Two lead-acid batteries stand side by side in the tail of a serving robot and must stay put when it is lifted or laid over for repair.

- Each battery is 98 mm wide, 151 mm long, 95 mm high and weighs 4 kg. Together they span 196.4 mm.
- They stand in a thin steel tray. Measured from the line between them, the tray has 5.5 mm holes at 113 mm to each side, halfway along the batteries, over M5 threads in the chassis.
- Terminals rise from the tops, 62 mm ahead of that halfway line; keep metal well away from them.
- A foam pad 10 mm thick goes on top of the batteries and works best squeezed by about a third.
- The main fuse's holder must ride here, on two M4 screws at 27 and 83 mm to one side.
- Sixty a year; damp air, some acid mist.

With the robot upside down the batteries hang with 78 N, so I bridge them with a hat-shaped strap, and its feet screw down through the tray. It is S235, laser-cut and bent.

Inside, the hat is 198 mm wide, which leaves 0.8 mm beside each battery. Its height over all is 104.84 mm: 95 for the battery, 6.8 for the squeezed pad and 3.04 for the sheet. The pad takes up differences between batteries.

At 30 mm wide the strap's edge stays 47 mm from the terminals' middles. Spread over a 200 mm span, 78 N gives about 2 N m, or 45 MPa at the nearer screw hole, so strength would allow thinner sheet. The 3.04 mm gauge is there for the fuse holder: it gives an M4 thread four turns, so no loose nuts are needed above the batteries. Zinc plating protects it from damp only: acid mist eats zinc, so the strap must also get an epoxy powder coat over the plating, with the M4 threads masked, before it is fitted.

The model, in build123d:

```python
"""Battery strap, drawn upside down: its top lies on z = 0 and its feet point up. Turned over about y for fitting, it has the fuse holder's threads at +x. The origin is midway between the feet's holes."""

from build123d import *

HEAVY = 3.04
CLEAR = {3: 3.4, 4: 4.5, 5: 5.5, 6: 6.6, 8: 9, 10: 10.5}
BATTERY = (151, 98, 95)
BATTERY_Y = 258
TRAY_L = 246
STRAP_W = 30
STRAP_SCREW_X = 113
PAD_T = 10
PAD_SQUEEZE = 0.32
FUSE = ((55, BATTERY_Y), (44, 20, 22))
EAR = 6
SIDES = (1, -1)


def ears(module):
    (x, y), (length, _, _) = module
    return [(x + s * (length / 2 + EAR), y) for s in SIDES]


def bore(part, d, places, depth=None, mode=Mode.SUBTRACT):
    """Holes along z at those places: through the piece, or down to a depth."""
    tool = Solid.make_cylinder(d / 2, depth or 400, Plane.XY.offset(-(depth or 200)))
    part._add_to_context(*[(p if isinstance(p, Location) else Pos(*p)) * tool for p in places], mode=mode)


def folded(corners, t, inside=None):
    """The section in XZ of sheet t thick whose middle follows the corners; the inside bend radius is t, unless given."""
    with BuildSketch(Plane.XZ) as section:
        with BuildLine():
            FilletPolyline(*corners, radius=(inside or t) + t / 2)
        trace(line_width=t)
    return section.sketch


def hat(span, height, length, t):
    """The middle line of a hat section whose web lies on z = 0; span and length over all, height to the feet's far face."""
    x, z = (span - t) / 2, height - t / 2
    return [(-length / 2, z), (-x, z), (-x, t / 2), (x, t / 2), (x, z), (length / 2, z)]


STRAP_H = BATTERY[2] + (1 - PAD_SQUEEZE) * PAD_T + HEAVY
STRAP_FOLD = hat(2 * BATTERY[1] + 2 + 2 * HEAVY, STRAP_H, TRAY_L, HEAVY)
STRAP_TAPS = [(-x, 0) for x, _ in ears(FUSE)]

with BuildPart() as strap:
    extrude(folded(STRAP_FOLD, HEAVY), amount=STRAP_W / 2, both=True)
    bore(strap, CLEAR[5], [(s * STRAP_SCREW_X, 0) for s in SIDES])
    bore(strap, 4, STRAP_TAPS)

result = strap.part
```
